Each rear wheel's axle needs a bearing carrier that closes the gear housing. Measure outward from the cap's joint face.

The housing's face is 85 × 64 mm with 8 mm corners, and has M4 threads at (±33, ±22.5). It lies at -0.4, and a 0.5 mm rubber gasket is squeezed into the gap. The housing's spigot, 27.7 mm across, rises to 2.0 and holds the inner bearing. Two 6001 bearings (12 × 28 × 8) sit at 2.2 to 10.2 and 15 to 23, on either side of the axle's collar. A 12 × 22 × 5 lip seal goes outside them. The wheel's steel hub begins at 32, and its spokes stay clear of everything under 17, or under 32 within a radius of 30.

The wheel's middle plane is at 40 and its radius is 110. Take a landing load of 170 N upward together with 60 N sideways at the ground. Mud, hosing and -20 to 50 °C apply. Two per mower, 80,000 a year.

The bearings' centres are only 12.8 mm apart, so their seats decide the part. The outer bearing sees 170 N × 33.8 / 12.8 = 450 N from the landing and 60 N × 110 / 12.8 = 516 N from the side: under 1 kN, well inside a 6001's static rating. The seat carries 4.3 MPa.

I die cast it in A380 and then bore both bearing seats and the seal's seat in one set-up from the joint side, so that they share an axis. The 28 mm bore runs straight to a shoulder at 23, which stops the outer bearing. A 22 mm seat behind it takes the seal. A sharp edge at 23, where that seat starts, could shave the seal's rubber as it is pressed in and let water past, so the edge has a 0.5 mm chamfer; the seat is 5.5 mm deep, so the seal keeps its full 5. The wall round the bearings is over 3 mm, and the nose ends at 31, 1 mm short of the wheel's hub.

The rest is a hollow box 11 mm high with a 3.2 mm face, which saves metal. Solid corners carry the four screws, whose heads are sunk.

The model, in CadQuery:

```python
"""Bearing cap. z runs outward along the axle; the joint face is at z = 35."""

import math
import cadquery as cq


def tan(degrees):
    return math.tan(math.radians(degrees))


DRAFT = 1.5
BLEND = 1  # in the inside corners of castings
LENGTH, WIDTH, CORNER = 85, 64, 8
JOINT, FACE = 35, 46
BLOCK_SCREWS = [(-33, 22.5), (-33, -22.5), (33, 22.5), (33, -22.5)]
BLOCK_NOTCHES = (-26, 26)  # in the seam
CAST_WALL = 3.2
AXLE_SEAL_Z = 58
CAP_END = 66
AXLE_D = 12
CAP_BORES = [(28, AXLE_SEAL_Z), (22, AXLE_SEAL_Z + 5.5)]  # diameter, floor: two 6001 bearings, which slide in (H7), and the seal


def taper(length, width, r, z0, z1, draft=DRAFT):
    """A rounded rectangle at z0 that narrows toward z1."""
    inset = (z1 - z0) * tan(draft)
    start = cq.Sketch().rect(length, width).vertices().fillet(r)
    end = cq.Sketch().rect(length - 2 * inset, width - 2 * inset).vertices().fillet(r - inset)
    return (
        cq.Workplane("XY", origin=(0, 0, z0))
        .placeSketch(start, end.moved(cq.Location(cq.Vector(0, 0, z1 - z0))))
        .loft(ruled=True)
    )


def turned(profile):
    """A profile (radius, height), revolved about the axle."""
    return cq.Workplane("XZ").polyline(profile).close().revolve(360, (0, 0, 0), (0, 1, 0))


def block_notches():
    """The notches on the side at positive y."""
    side, height, inset = WIDTH / 2, 7, 7 * tan(2)
    profile = (
        cq.Sketch()
        .polygon([(3, JOINT - 1), (1.8, JOINT + 5), (-1.8, JOINT + 5), (-3, JOINT - 1), (3, JOINT - 1)])
        .vertices(">Y")
        .fillet(1)
    )
    slab = (
        cq.Workplane("XY", origin=(0, side + 2.1, JOINT - 1))
        .rect(100, 5.8)
        .workplane(offset=height)
        .rect(100 - 2 * inset, 5.8 - 2 * inset)
        .loft(ruled=True)
    )
    return (
        cq.Workplane("XZ", origin=(0, side + 5, 0))
        .pushPoints([(x, 0) for x in BLOCK_NOTCHES])
        .placeSketch(profile)
        .extrude(10)
        .intersect(slab)
    )


def is_root(edge):
    """The inside corners where walls and bosses stand on a flat face."""
    z = edge.Center().z
    if abs(z - (FACE - CAST_WALL)) < 0.001:
        return True
    return abs(z - FACE) < 0.001 and edge.geomType() == "CIRCLE" and edge.radius() > 10


def bearing_cap_casting():
    wall = CAST_WALL - 0.4
    hollow = taper(LENGTH - 2 * wall, WIDTH - 2 * wall, CORNER - wall, JOINT - 1, FACE - CAST_WALL, 3)
    corner = taper(24, 24, 6, JOINT - 2, FACE, -2)
    for x, y in BLOCK_SCREWS:
        hollow = hollow.cut(corner.translate((x + math.copysign(6, x), y + math.copysign(6, y), 0)))

    boss = turned([
        (0, JOINT), (17.3, JOINT), (17.7, FACE - 1), (17.7, FACE),
        (17.3, AXLE_SEAL_Z + 2), (14.5, CAP_END), (0, CAP_END),
    ])
    ring = turned([(25, FACE - 1), (28, FACE - 1), (27.7, FACE + 5), (25.3, FACE + 5)])
    casting = (
        taper(LENGTH, WIDTH, CORNER, JOINT, FACE)
        .cut(hollow)
        .union(boss)
        .union(ring)
        .edges()
        .filter(is_root)
        .fillet(BLEND)
    )

    depth = FACE + 1 - JOINT - CAST_WALL
    head = cq.Solid.makeCone(4.1, 4.1 + depth * tan(2), depth)
    for x, y in BLOCK_SCREWS:
        casting = casting.cut(cq.Workplane(obj=head.moved(cq.Location(cq.Vector(x, y, JOINT + CAST_WALL)))))
    screws = cq.Workplane("XY", origin=(0, 0, JOINT - 1)).pushPoints(BLOCK_SCREWS).circle(2.25).extrude(20)
    axle = cq.Workplane("XY", origin=(0, 0, JOINT)).circle(AXLE_D / 2 + 1).extrude(CAP_END + 1 - JOINT)
    notches = block_notches()
    return casting.cut(screws).cut(axle).cut(notches).cut(notches.mirror("XZ"))


def bored(d, mouth, floor, lead=0.5):
    """A bore with a lead-in chamfer."""
    return turned([(0, mouth), (d / 2 + lead, mouth), (d / 2, mouth + lead), (d / 2, floor), (0, floor)])


cap = bearing_cap_casting()
mouths = (JOINT, AXLE_SEAL_Z)  # the seal's seat has its lead-in at the bearing's shoulder
for (d, floor), mouth in zip(CAP_BORES, mouths):
    cap = cap.cut(bored(d, mouth, floor))

result = cap
```
